- Keeps a slack cord from jumping off a small guide wheel. The thinnest cord is 1.2 mm.
- Datum: the flat seat under the wheel, and the wheel's axis square to it.
- The wheel is 14 mm across and 5.7 mm wide, with a 4.1 mm bore. It turns on a screw with a 4 mm shoulder, 6 mm long, and an M3 thread that goes on into the seat. For the first 1.5 mm under the shoulder the screw has no thread, but a neck 2.2 mm across.
- The wheel and its screw may stand up to 1 mm off the seat.
- It must guard the wheel's full width at one point of the rim and never touch it.
- Load: only the light push of a loose cord.
- It has to be set to any angle round the axis at assembly.
- Indoors; 25 needed each year.

The shoulder screw can hold the keeper as well, so no other fastener is needed, and the keeper can be swung to its angle before the screw is tightened. That calls for a thin, flat foot with a 3.1 mm hole for the M3 thread. The shoulder's end bears on the metal round the hole.

It is laser-cut from 0.5 mm stainless sheet with one finger bent up. Sheet this thin takes little of the screw's length and is stiff enough for a loose cord.

The finger's inner face stands 7.5 mm from the axis. With the hole centred on the axis, that leaves 0.5 mm to the rim, less than half the thinnest cord. It ends 6.5 mm above the seat, level with the top of the shoulder, so it covers the whole wheel. The strip is 6 mm wide, with a round end about the hole.

The screw doesn't centre the keeper. Once it is home, the hole lies round its 2.2 mm neck and can shift 0.45 mm each way, so the gap could be anything from 0.05 to 0.95 mm, and the wheel's 0.05 mm of play could then bring the rim against the finger. So hold a strip of the same 0.5 mm sheet between finger and rim while the screw is tightened, then draw it out.

The model, in CadQuery:

```python
"""Cord keeper."""

import cadquery as cq

IDLER_D = 14
SHOULDER_L = 6
KEEPER_T, KEEPER_W, KEEPER_GAP, KEEPER_HOLE = 0.5, 6, 0.5, 3.1  # its finger stands less than half a cord off the idler's rim

KEEPER_REACH = IDLER_D / 2 + KEEPER_GAP


def make_cord_keeper():  # clamped under a shoulder screw
    out, top = KEEPER_REACH + KEEPER_T, KEEPER_T + SHOULDER_L
    side = (
        cq.Workplane("XZ")
        .lineTo(out - 2 * KEEPER_T, 0)
        .tangentArcPoint((out, 2 * KEEPER_T), relative=False)
        .lineTo(out, top)
        .lineTo(KEEPER_REACH, top)
        .lineTo(KEEPER_REACH, 2 * KEEPER_T)
        .tangentArcPoint((KEEPER_REACH - KEEPER_T, KEEPER_T), relative=False)
        .lineTo(0, KEEPER_T)
        .close()
    )
    return (
        side.extrude(KEEPER_W / 2, both=True)
        .union(cq.Workplane("XY").circle(KEEPER_W / 2).extrude(KEEPER_T))
        .cut(cq.Workplane("XY").circle(KEEPER_HOLE / 2).extrude(KEEPER_T))
    )


result = make_cord_keeper()
```
